- Job: in a small servo's reduction, carry a driven wheel and drive the next, slower one.
- Datum: the lower bush's flange face, z up along the shaft.
- Bushes: bores 1.51 mm, each 1.55 mm deep and closed behind; the upper flange face is at z 5.0. End float about 0.1 mm.
- Next wheel: module 0.3, 43 teeth, 20 degrees, shift -0.6, centres 7.8 mm, teeth from z 2.4 to 4.7. It is lowered past the pinion's upper end into mesh.
- Driven wheel: a hub 1.5 mm thick with its top at z 1.65, pushed on from below.
- Stall loads: 113 N at the pinion's teeth; 27 N at the driven wheel, 2.85 mm below the datum.
- Speed up to 2,000 rpm, both ways, in grease.
- Quantity: 5,000 a year.

Centres of 7.8 mm leave nine teeth for the pinion. Shifted out by 0.6, it is 3.55 mm over the tips but only 2.31 mm at the root. There is no room for a bore, so the pinion is solid and turns on its own journals.

Each journal is 1.5 mm across and 1.5 mm long, ground after hardening. At stall the upper one carries about 87 N some 0.8 mm from its root: 87 × 0.8 / 0.33 mm³ = 210 MPa.

The toothed body is 4.9 mm long, which gives the 0.1 mm of float between the flanges. Its lower 1.65 mm is turned down to 3.1 mm. These stub teeth centre and drive the wheel, and the shoulder above them sets its height. The upper tips are chamfered 0.2 mm to find the next wheel's teeth.

The blank is turned from 16MnCr5, hobbed right through, since a hob needs a free run-out, and case-hardened.

CAD program (FreeCAD, mm):

```python
"""Second pinion."""

from math import acos, atan2, cos, hypot, pi, radians, sin, sqrt, tan
import FreeCAD as App
import Part
from FreeCAD import Vector

LEAD_IN, SMALL_CHAMFER = 0.3, 0.2  # at each mouth and spigot; where a wall or rim is too thin for that, and on what enters a mouth


class Gear:
    def __init__(self, module, count, shift, tip_d, thinning):  # thinning: its share of the backlash
        self.module, self.count, self.shift, self.tip_d, self.thinning = module, count, shift, tip_d, thinning


PRESSURE_ANGLE = 20
SECOND_PINION = Gear(0.3, 9, 0.6, 3.55, 0.01)
SECOND_SEAT_D = 3.1
JOURNAL_D = 1.5
JOURNAL_L = 1.5
FLANGE_T = 0.3
POCKET_FLOOR, CEILING, END_FLOAT, WHEEL_GAP = 20.1, 30.2, 0.1, 0.2
PINION_PROUD = 0.05  # beyond its wheel, so that only the pinion's end runs on a bush
FIRST_Z = POCKET_FLOOR + FLANGE_T
FIRST_FACE = 0.9
FIRST_SEAT_L = FIRST_FACE + PINION_PROUD
SECOND_Z = FIRST_Z + FIRST_SEAT_L + WHEEL_GAP
TOWER_TOP = 24.6
BELL_H = 5.0
SECOND_PINION_Z = TOWER_TOP + FLANGE_T
SECOND_PINION_L, SECOND_SEAT_L = CEILING - FLANGE_T - END_FLOAT - SECOND_PINION_Z, SECOND_Z + BELL_H - SECOND_PINION_Z
UP = Vector(0, 0, 1)


def polar(radius, angle):
    return radius * cos(angle), radius * sin(angle)


def root_d(gear):
    return gear.module * (gear.count - 2.5 + 2 * gear.shift)


def teeth(gear, outside):
    """The outline of an involute spur gear, with a tooth on +x; inside the base circle the flanks are radial."""
    angle, step = radians(PRESSURE_ANGLE), 2 * pi / gear.count
    tip, root, base = outside / 2, root_d(gear) / 2, gear.module * gear.count / 2 * cos(angle)
    foot = (pi / 2 + 2 * gear.shift * tan(angle) - gear.thinning / gear.module) / gear.count + tan(angle) - angle
    rolls = [tan(acos(base / tip)) * sqrt(k / 4) for k in range(5)]
    flank = [(base * hypot(1, roll), foot - roll + atan2(roll, 1)) for roll in rolls]
    land = flank[-1][1]
    edges = []
    for k in range(gear.count):
        at = lambda radius, turn: Vector(*polar(radius, k * step + turn), 0)
        sides = []
        for side in (-1, 1):
            involute = Part.BSplineCurve()
            involute.interpolate([at(r, side * a) for r, a in flank])
            sides.append([Part.LineSegment(at(root, side * foot), at(base, side * foot)).toShape(), involute.toShape()])
        rising, falling = sides
        edges += rising + [Part.Arc(at(tip, -land), at(tip, 0), at(tip, land)).toShape()]
        edges += falling[::-1] + [Part.Arc(at(root, foot), at(root, step / 2), at(root, step - foot)).toShape()]
    return Part.Face(Part.Wire(edges))


def stub(gear, seat_d, seat_l, lead_in=LEAD_IN):
    """Diameter and distance from a pinion's end, where its teeth are turned down to the stubs that carry its wheel."""
    return [(seat_d - 2 * lead_in, 0), (seat_d, lead_in), (seat_d, seat_l), (gear.tip_d, seat_l)]


def pointed(gear, length, lead_in=SMALL_CHAMFER):
    """The same for the far end, chamfered to find its mate's teeth."""
    return [(gear.tip_d, length - lead_in), (gear.tip_d - 2 * lead_in, length)]


def pinion(gear, outline):
    """A pinion, turned to an outline of (diameter, height) and hobbed right through."""
    length = max(z for _, z in outline)
    hobbed = teeth(gear, gear.tip_d + 0.02).extrude(UP * length)
    points = [Vector(0, 0, outline[0][1])] + [Vector(d / 2, 0, z) for d, z in outline] + [Vector(0, 0, outline[-1][1])]
    turned = Part.Face(Part.makePolygon(points + points[:1])).revolve(Vector(0, 0, 0), UP, 360)
    turned.rotate(Vector(0, 0, 0), UP, 180 / gear.count)  # puts the seam in a gap between teeth
    return hobbed.common(turned)


SECOND_OUTLINE = stub(SECOND_PINION, SECOND_SEAT_D, SECOND_SEAT_L) + pointed(SECOND_PINION, SECOND_PINION_L)

shaft = Part.makeCylinder(JOURNAL_D / 2, SECOND_PINION_L + 2 * JOURNAL_L, Vector(0, 0, -JOURNAL_L))
shaft = shaft.makeChamfer(SMALL_CHAMFER, [e for e in shaft.Edges if isinstance(e.Curve, Part.Circle)])

result = shaft.fuse(pinion(SECOND_PINION, SECOND_OUTLINE)).removeSplitter()
Part.show(result)
```
